Bring the light of two indicator lamps, one green and one red, to the top face of a cleaning robot.

- Datum: the flat underside of the top cover, which is 2.5 mm thick.
- The cover has two round holes of 3.6 mm, 9.5 mm apart, with a 0.3 mm chamfer round their lower mouths.
- A circuit board lies 6.0 mm below the datum, with one lamp under each hole.
- The visible ends should be level with the cover's top face.
- The distance between the holes varies a little from one cover to the next, and this must not strain or split the cover.
- A finger may press on the ends; they must not sink.
- It is fitted from below, before cover and board come together.
- Yearly need: 60,000.

Two separate pipes would be two small parts to handle, so both stand on one bridge, 15.5 x 6 x 1.2 mm. It is moulded in clear polycarbonate.

The rear pipe is round, 3.64 mm, and presses into its 3.6 mm hole all round. It locates the part. The front pipe is oval: 3.64 mm across the guide, but only 3.3 mm along it. It grips sideways and has a gap of 0.15 mm each way along the line of the holes, which takes up their scatter. Off centre its flanks press harder into the round hole: 0.024 mm a side instead of 0.02 mm when the distance is 0.05 mm out, but 0.054 mm at the full 0.15 mm. The distance should therefore keep within about 0.05 mm, which moulded holes so close together do.

Both pipes are 2.5 mm high and end level with the cover. Below the bridge, 3 mm stubs reach down to 1.6 mm above the board to collect the light. A middle foot stands on the board, so a finger's push goes there and not into the press fits.

The clear bridge lets some light cross from one lamp to the other.

The model, in build123d:

```python
"""Light guide. Two light pipes on a bridge, whose top is z = 0. The rear one is pressed in all round; the front one is oval and grips across only, so that their distance may scatter."""

import math
from build123d import *

DRAFT = 0.6
BOARD = 1.6
SKIN = 2.5
PAD_Z = 64.3
LAMPS, LAMP_D, LAMP_RELIEF = (-18.5, -28), 3.6, 0.15
KEY_Z = 54.2


def lean(height, degrees=DRAFT):
    return height * math.tan(math.radians(degrees))


def outline(*corners):
    """A polygon; a third value rounds that corner."""
    with BuildSketch() as sketch:
        Polygon(*[c[:2] for c in corners], align=None)
        for x, y, radius in (c for c in corners if len(c) > 2 and c[2]):
            fillet(sketch.vertices().sort_by_distance((x, y, 0))[0], radius)
    return sketch.sketch


def rect(x0, x1, y0, y1, r=0):
    return outline((x0, y0, r), (x1, y0, r), (x1, y1, r), (x0, y1, r))


def drafted(sketch, z0, z1, draft=DRAFT):
    """The outline at level z0, extruded to level z1 and narrowing on the way."""
    base = Plane((0, 0, z0), z_dir=(0, 0, z1 - z0))
    solid = Solid.extrude(sketch.face().moved(Pos(0, 0, z0)), (0, 0, z1 - z0))
    return solid.draft(solid.faces().filter_by(Plane.XY, reverse=True), base, draft) if draft else solid


def prism(sketch, z0, z1, draft=DRAFT, mode=Mode.ADD):
    add(drafted(sketch, z0, z1, draft), mode=mode)


def post(d, z0, z1, at=(0, 0), draft=DRAFT):
    """A round boss or core pin of diameter d at level z0 that narrows toward z1."""
    plane, height = Plane((*at, z0), z_dir=(0, 0, z1 - z0)), abs(z1 - z0)
    return Solid.make_cone(d / 2, d / 2 - lean(height, draft), height, plane) if draft else Solid.make_cylinder(d / 2, height, plane)


def bosses(d, z0, z1, places=((0, 0),), draft=DRAFT, mode=Mode.ADD):
    add([post(d, z0, z1, at, draft) for at in places], mode=mode)


with BuildPart() as guide:
    prism(rect(-3, 3, LAMPS[1] - 3, LAMPS[0] + 3, 2), -1.2, 0, 0)
    bosses(LAMP_D + 0.04, 0, SKIN, [(0, LAMPS[0])], 0)
    with BuildSketch(), Locations((0, LAMPS[1])):
        Ellipse(LAMP_D / 2 + 0.02, LAMP_D / 2 - LAMP_RELIEF)
    extrude(amount=SKIN)
    bosses(3, -1.2, -4.4, [(0, y) for y in LAMPS], 1)
    bosses(2.6, -1.2, KEY_Z + BOARD + SKIN - PAD_Z, [(0, sum(LAMPS) / 2)], 1)  # stands on the board

result = guide.part
```
